- Closes a CF40 vacuum port and carries a welded-in tubular stem on its axis.
- Datum: the sealing face. Outside 69.85 mm, thickness 12.7 mm (ISO 3669).
- Gasket: 2 mm copper, centred by a 48.3 mm wall. Sealing edge on 41.9 mm, 0.65 mm below the datum, with a 20° outer flank.
- Six M6 bolts on a 58.7 mm circle.
- Stem, entered from the vacuum side: a 10 mm head whose back bears 1.2 mm below the datum, a 9.46 mm boss 10.3 mm long behind it, then a 7.9 mm neck out through the air face. Parts 7.8 mm across pass through first. The head is laser welded round its edge.
- Helium must reach the gasket when bolted up.
- 1.3e-10 mbar inside, 1 bar outside, bakes at 250 °C.
- 600 a year.

The sealing edge and the weld decide most of this part. It is 304L: harder than the copper it bites, and low enough in carbon to weld without losing corrosion resistance.

It is turned from a sawn slice in two chuckings. Recess wall, flank and knife tip are all cut in the second, so they run true. The flank ends 1.45 mm deep in a 1 mm land, which gives the tool's end room before the wall.

The centre bore is 9.5 mm, 0.02 mm a side over the boss, to centre the head. It narrows to 8 mm for the last 1 mm and still passes the 7.8 mm parts. A 0.1 mm chamfer at its mouth clears the corner under the head.

Six 6.7 mm holes follow on the mill, with two half-round grooves, 0.75 mm deep, that run out between bolt holes and lead helium to the gasket. A fine vee line runs round the rim.

CAD program (CadQuery, mm):

```python
"""Flange. The sealing face lies on z = 0, the air face above it."""

from math import radians, tan
import cadquery as cq

EDGE = 0.2  # broken edges
SEAT_EDGE = 0.1  # clears the tool radius under a shoulder
FLANGE_D = 69.85
FLANGE_T = 12.7
FLANGE_CHAMFER = 0.7
RIM_LINE_W = 0.8  # vee line round the middle of the rim
RIM_LINE_DEPTH = 0.3
BOLTS = 6
BOLT_CIRCLE = 58.7
BOLT_HOLE_D = 6.7
BOLT_START = 30
RECESS_D = 48.3  # centres the copper gasket
RECESS_DEPTH = 1.2
KNIFE_D = 41.9
KNIFE_DEPTH = 0.65
KNIFE_FLANK = 20
KNIFE_BACK = 0.2  # radial run of the steep inner flank
ROOT_W = 1  # land between flank and wall, clear of the gasket, as wide as the tool's end
ROOT_FALL = 0.05  # over that land, the relief of the tool's end
LEAK_GROOVES = 2  # they lead helium to the gasket
LEAK_GROOVE_R = 0.75
BOSS_BORE = 9.5
COLLAR_BORE = 8
COLLAR_BORE_L = 1  # step between the two bores
KNIFE_ROOT_D = RECESS_D - 2 * ROOT_W
KNIFE_ROOT_DEPTH = KNIFE_DEPTH + (KNIFE_ROOT_D - KNIFE_D) / 2 * tan(radians(KNIFE_FLANK))
WALL_DEPTH = KNIFE_ROOT_DEPTH + ROOT_FALL

r = FLANGE_D / 2
section = [
    # Gasket recess with the knife edge
    (KNIFE_D / 2 - KNIFE_BACK, RECESS_DEPTH),
    (KNIFE_D / 2, KNIFE_DEPTH),
    (KNIFE_ROOT_D / 2, KNIFE_ROOT_DEPTH),
    (RECESS_D / 2, WALL_DEPTH),
    (RECESS_D / 2, 0),
    (r - FLANGE_CHAMFER, 0),
    (r, FLANGE_CHAMFER),
    # Rim line
    (r, FLANGE_T / 2 - RIM_LINE_W / 2),
    (r - RIM_LINE_DEPTH, FLANGE_T / 2),
    (r, FLANGE_T / 2 + RIM_LINE_W / 2),
    (r, FLANGE_T - FLANGE_CHAMFER),
    (r - FLANGE_CHAMFER, FLANGE_T),
    # Seat of the stem
    (COLLAR_BORE / 2, FLANGE_T),
    (COLLAR_BORE / 2, FLANGE_T - COLLAR_BORE_L),
    (BOSS_BORE / 2, FLANGE_T - COLLAR_BORE_L),
    (BOSS_BORE / 2, RECESS_DEPTH + SEAT_EDGE),
    (BOSS_BORE / 2 + SEAT_EDGE, RECESS_DEPTH),
]
flange = cq.Workplane("XZ").polyline(section).close().revolve(360, (0, 0, 0), (0, 1, 0))

# Bolt holes
bolt_holes = (
    cq.Workplane("XY")
    .polarArray(BOLT_CIRCLE / 2, BOLT_START, 360, BOLTS)
    .circle(BOLT_HOLE_D / 2)
    .extrude(FLANGE_T)
)
flange = (
    flange.cut(bolt_holes)
    .faces("<Z or >Z")
    .edges(cq.selectors.RadiusNthSelector(0))
    .chamfer(EDGE)
)

# Leak-test grooves
groove = cq.Workplane("YZ").workplane(offset=KNIFE_ROOT_D / 2).circle(LEAK_GROOVE_R).extrude(r)
for i in range(LEAK_GROOVES):
    flange = flange.cut(groove.rotate((0, 0, 0), (0, 0, 1), i * 360 / LEAK_GROOVES))

result = flange
```
